Inside a robot's forearm, this part holds a 60 mm servo motor and the tail of the shaft that it drives, 24 mm apart, so that a spur pair of module 0.8 meshes between them. From the motor's face, the gears begin at 17 mm, and the shaft's 10 × 22 × 6 mm ball bearing lies between 9.5 and 15.5 mm; above the forearm's floor pad, seen from the gears, the motor's axis is 33 mm up and 12 mm left of centre, the shaft's 55 mm up and 22 mm left. The motor has a 50 × 3 mm pilot and four M4 screws on a 70 mm circle, its 17.6 mm pinion must pass through, three M5 screws come up through the floor 9 mm from the motor's face, 26 and 12 mm left and 2 mm right, and two M3 screws hold a grease cap, one 28 mm up and 33 mm left, the other 50 mm up and 3 mm right. The cast cover's roof is 77 mm up as far as 19 mm from the middle, 74.6 at 26 mm, 67 at 43 mm and 65 at the sides, 46 mm out. The motor can give 2.5 N m at peak; 1,500 a year.

What matters is the 24 mm between the two axes, so both seats go into one piece of 6061 plate, 16 mm thick. That stops just short of the gears and gives the floor screws a wide foot with 8 mm of thread.

The motor's pilot is sunk 3.5 mm into the back. A 20 mm hole lets the pinion through, and 3 mm of metal stays between that hole and the bearing's seat. The seat is bored 0.015 mm tight, to hold the outer ring in aluminium. Behind it an 18 mm hole runs right through, so the shaft's end screw can be tightened before the motor goes on.

The outline is milled with the rest. It is 62 mm wide at the foot and 74 mm high, and its top corners slope, the left one to follow the cover's roof. On the left the slope clears that roof by 1 mm: the casting's tolerance can use up a gap of 0.5 mm, and the cover would then rest on the bracket instead of its gasket. The grease cap's designer is asked to bring its slope in by 0.7 mm to match, which leaves the cap 1.1 mm of wall beside the wheel. At the motor's peak the pinion pushes with 2.5/(0.008 × cos 20°) = 330 N, little for a plate this thick.

The model, in OpenSCAD:

```openscad
/*
J6 bracket, in the forearm's frame.

The motor's face is x = 332, and the gears lie toward +x. The floor pad is y = -27, and up is -y. Left, seen from the gears, is -z, and the centre is z = 0.
*/

$fn = 96;
eps = 0.01;

RING_TIGHT = 0.015;  // interference in light alloy: of a ball bearing in its N7 seat
LEAD = 0.5;
PITCH = [[3, 0.5], [4, 0.7], [5, 0.8]];

// The motor's pilot and screw circle
MOTOR_PILOT = 50;
MOTOR_CIRCLE = 70;
MOTOR_FLANGE = 7;

SPUR_MODULE = 0.8;
SPUR_CENTRES = SPUR_MODULE * (20 + 40) / 2;

J6_MOTOR_FACE = 332;
J6_BRACKET = 16;
J6_GEAR_FACE = J6_MOTOR_FACE + J6_BRACKET;
J6_STAGE = [-82, -22];  // y, z of the pinion's axis
J6_ANGLE = 24;
J6_MOTOR = J6_STAGE + SPUR_CENTRES * [cos(J6_ANGLE), sin(J6_ANGLE)];
BRACKET_FOOT = -27;

// Screws: size, length, grip
J6_MOTOR_SCREW = [4, 16, MOTOR_FLANGE];
J6_BRACKET_SCREW = [5, 12, 4];
GEAR_CAP_SCREW = [3, 20, 14.5];
GEAR_CAP_POINTS = [[-55, -33], [-77, 3]];

TAIL_BEARING = [10, 22, 6];
J6_WHEEL = J6_GEAR_FACE - 0.5;
J6_WHEEL_SIDE = [[-101.2, -8, 8], [-101.2, -24.5, 8], [-92.8, -43, 5]];  // the left slope lies 1 under the cover's cast roof
J6_BRACKET_RIM = concat([[BRACKET_FOOT, -43, 2], [BRACKET_FOOT, 19, 2], [-92, 19, 5]], J6_WHEEL_SIDE);

function unit(v) = v / norm(v);
function point(corner) = [corner[0], corner[1]];

// The arc of a corner p with radius r, between its two neighbours
function arc(before, p, after, r, steps = 24) =
    let (
        a = unit(before - p),
        b = unit(after - p),
        half = acos(a * b) / 2,
        centre = p + unit(a + b) * r / sin(half),
        from = p + a * r / tan(half) - centre,
        start = atan2(from[1], from[0]),
        sweep = sign(cross(b, a)) * (180 - 2 * half)
    )
    [for (k = [0:steps]) centre + r * [cos(start + sweep * k / steps), sin(start + sweep * k / steps)]];

// An outline from corners (u, v, radius)
function rounded(corners) =
    let (n = len(corners))
    [for (k = [0:n - 1])
        each arc(point(corners[(k + n - 1) % n]), point(corners[k]), point(corners[(k + 1) % n]), corners[k][2])];

// Places on the bracket's faces, with z pointing out of the material
module on_motor_face(p) {
    translate([J6_MOTOR_FACE, p[0], p[1]]) rotate([0, -90, 0]) children();
}

module on_gear_face(p) {
    translate([J6_GEAR_FACE, p[0], p[1]]) rotate([0, 90, 0]) children();
}

module on_foot(x, z) {
    translate([x, BRACKET_FOOT, z]) rotate([-90, 0, 0]) children();
}

// A round seat with a lead-in, down from z = 0
module seat(d, depth, lead = LEAD) {
    r = d / 2;
    rotate_extrude()
        polygon([[0, -depth], [r, -depth], [r, -lead], [r + lead, 0], [r + lead, eps], [0, eps]]);
}

// A hole drilled at core size, then tapped, down from z = 0
module tapped(screw) {
    d = screw[0];
    pitch = lookup(d, PITCH);
    depth = ceil(screw[1] - screw[2] + 2 * pitch);
    drilled = depth + 2 * pitch;
    core = d - pitch;
    rotate_extrude()
        polygon([
            [0, -drilled - core / 2 * tan(20)], [core / 2, -drilled],
            [core / 2, -depth], [d / 2, -depth],
            [d / 2, eps], [0, eps]
        ]);
}

module through(d) {
    translate([0, 0, -J6_BRACKET - 1]) cylinder(d = d, h = J6_BRACKET + 2);
}

difference() {
    translate([J6_MOTOR_FACE, 0, 0])
        rotate([90, 0, 90])
            linear_extrude(J6_BRACKET)
                polygon(rounded(J6_BRACKET_RIM));

    // motor pilot
    on_motor_face(J6_MOTOR) seat(MOTOR_PILOT, 3.5, $fn = 192);

    // pinion way
    on_motor_face(J6_MOTOR) through(20);

    // J6 motor screws
    for (angle = [45:90:315])
        on_motor_face(J6_MOTOR + MOTOR_CIRCLE / 2 * [cos(angle), sin(angle)])
            tapped(J6_MOTOR_SCREW);

    // tail bearing
    on_gear_face(J6_STAGE)
        seat(TAIL_BEARING[1] - RING_TIGHT, J6_GEAR_FACE - J6_WHEEL + TAIL_BEARING[2], 0.3);

    // end screw way
    on_gear_face(J6_STAGE) through(18);

    // J6 bracket screws
    for (z = [-26, -12, 2])
        on_foot(J6_MOTOR_FACE + 9, z) tapped(J6_BRACKET_SCREW);

    // Gear cap screws
    for (p = GEAR_CAP_POINTS)
        on_gear_face(p) tapped(GEAR_CAP_SCREW);
}
```
